A light-blocking blade hangs from an aluminium bar that slides 50 mm at up to 300 mm/s. The blade warms in the light, and this part cools the bar it hangs from.

Measure from the bar's near end:

- The bar is 100 mm long, 24 mm wide and 8 mm thick. Its top may be grooved to 4.5 mm deep.
- On its centreline are two screw heads, 5.5 mm in diameter, at 34.5 and 75.5 mm, and two 3 mm pins at 27.5 and 82.5 mm. All must stay reachable.
- Water, 1 l/min at 3 bar, comes and goes at the near end through two push-in elbows for 4 mm tube. They are 11.6 mm wide and take in 12.5 mm.
- No joint above the blade may leak.
- 80 a year, used in a clean room.

The screws and pins sit on the bar's centreline, so the water goes up one side of them and back down the other. A single bent tube does that with no joint over the blade. It is 316 stainless, 4 mm outside with a 0.5 mm wall, bonded into a groove.

The bar's width sets the bend. With an 8 mm centreline radius the tube is 20 mm across, inside the 24 mm bar, and leaves 12 mm between the legs for the 5.5 mm heads. The elbows, 16 mm apart, clear each other by 4.4 mm.

That radius is only twice the tube's diameter. The outer wall stretches by 2/8 = 25%, so the tube must be annealed and its bore supported while it is bent. The bend ends 2 mm short of the bar's far end, and the tails stand out 13 mm for the elbows.

The part in CadQuery (millimetres):

```python
"""Yoke cooling tube. The yoke is the bar: its near end lies at x = -55, its far end at x = 45 and its centreline at y = 0."""

import cadquery as cq

WATER_D = 4
WATER_WALL = 0.5
YOKE_TUBE_R = 8
YOKE_TUBE_Y = (-68, 33)


def hairpin(tail, centre, radius):
    """A water tube: out along x from the tail, round the centre and back."""
    path = (
        cq.Workplane("XY")
        .moveTo(tail, -radius)
        .lineTo(centre, -radius)
        .threePointArc((centre + radius, 0), (centre, radius))
        .lineTo(tail, radius)
    )
    return (
        cq.Workplane("YZ", origin=(tail, -radius, 0))
        .circle(WATER_D / 2)
        .circle(WATER_D / 2 - WATER_WALL)
        .sweep(path)
    )


YOKE_RUN = (*YOKE_TUBE_Y, YOKE_TUBE_R)

result = hairpin(*YOKE_RUN)
```
